Design the sheet from which the stator core of a drone's outer-rotor motor is stacked.

- Datum: the rotor's axis.
- The stack is 18 mm high.
- Outside it turn 28 magnets, with their inner faces on a 62.8 mm circle; the running gap is to be 0.4 mm.
- Inside it is an aluminium seat of 37 mm, with one flat 18.1 mm from the axis, at 45°, which must stop the stack from turning.
- There are 24 coils, one to a tooth, each with 7.5 turns in a single layer. The wire is 1.09 mm over its enamel, laid at 1.1 mm pitch, and is fed in from outside by a flyer. From the first wire's centre to the last, a layer is 7.8 mm long.
- All slot walls get 0.2 mm of epoxy.
- Peak torque is 3.4 N m; top speed under load is 5,300 rpm.
- Wet, open motor.
- 360,000 sheets a year.

At 5,300 rpm, 14 pole pairs reverse the field at 88.3 × 14 = 1,240 Hz. Eddy losses grow with the square of sheet thickness, so I take silicon steel like M270-35A, but 0.25 mm thick.

The outside is 62 mm for the 0.4 mm gap. The winding sets the slot's depth: 7.8 mm between the end wires, 1.09 mm of wire and two coats of 0.2 mm make 9.3 mm, from radius 20.8 to 30.1. The slot's mouth is 2 mm wide, or 1.6 mm when coated, which lets the wire pass.

Teeth are 3 mm wide. A tooth's flux splits both ways into the yoke, so 2.3 mm of yoke carries half of it with room to spare. A chord across the bore matches the seat's flat and takes the torque.

Only stamping makes sense at 360,000 sheets. A progressive die pierces slots and bore and blanks the rim last. Slot corners have 0.3 mm radii.

The model, in CadQuery:

```python
"""Lamination."""

from math import cos, pi, sin
import cadquery as cq

SHEET_T = 0.25
STATOR_D, STATOR_BORE, YOKE_R, TEETH, TOOTH_W, TIP_R, SLOT_MOUTH, SLOT_CORNER = 62, 37, 20.8, 24, 3, 30.1, 2, 0.3
KEY_FLAT, KEY_ANGLE = 18.1, 45


def slot_outline():
    """Corners of one stator slot about +x; its mouth runs out past the rim."""
    half, tooth, mouth = pi / TEETH, TOOTH_W / 2, SLOT_MOUTH / 2
    flank = lambda r: (r * cos(half) + tooth * sin(half), r * sin(half) - tooth * cos(half))
    side = [flank(YOKE_R), flank(TIP_R), (flank(TIP_R)[0] + 0.2, mouth), (STATOR_D / 2 + 0.6, mouth)]
    return [(x, -y) for x, y in side] + side[::-1]


slot = (
    cq.Workplane("XY")
    .polyline(slot_outline())
    .close()
    .extrude(SHEET_T)
    .edges("|Z")
    .filter(lambda e: e.Center().x < TIP_R)
    .fillet(SLOT_CORNER)
)

key = (
    cq.Workplane("XY")
    .box(3, 20, SHEET_T, centered=(False, True, False))
    .translate((KEY_FLAT, 0, 0))
    .rotate((0, 0, 0), (0, 0, 1), KEY_ANGLE)
)
bore = cq.Workplane("XY").circle(STATOR_BORE / 2).extrude(SHEET_T).cut(key)

sheet = (
    cq.Workplane("XY")
    .circle(STATOR_D / 2)
    .extrude(SHEET_T)
    .cut(bore)
)
for i in range(TEETH):
    sheet = sheet.cut(slot.rotate((0, 0, 0), (0, 0, 1), i * 360 / TEETH))

result = sheet
```
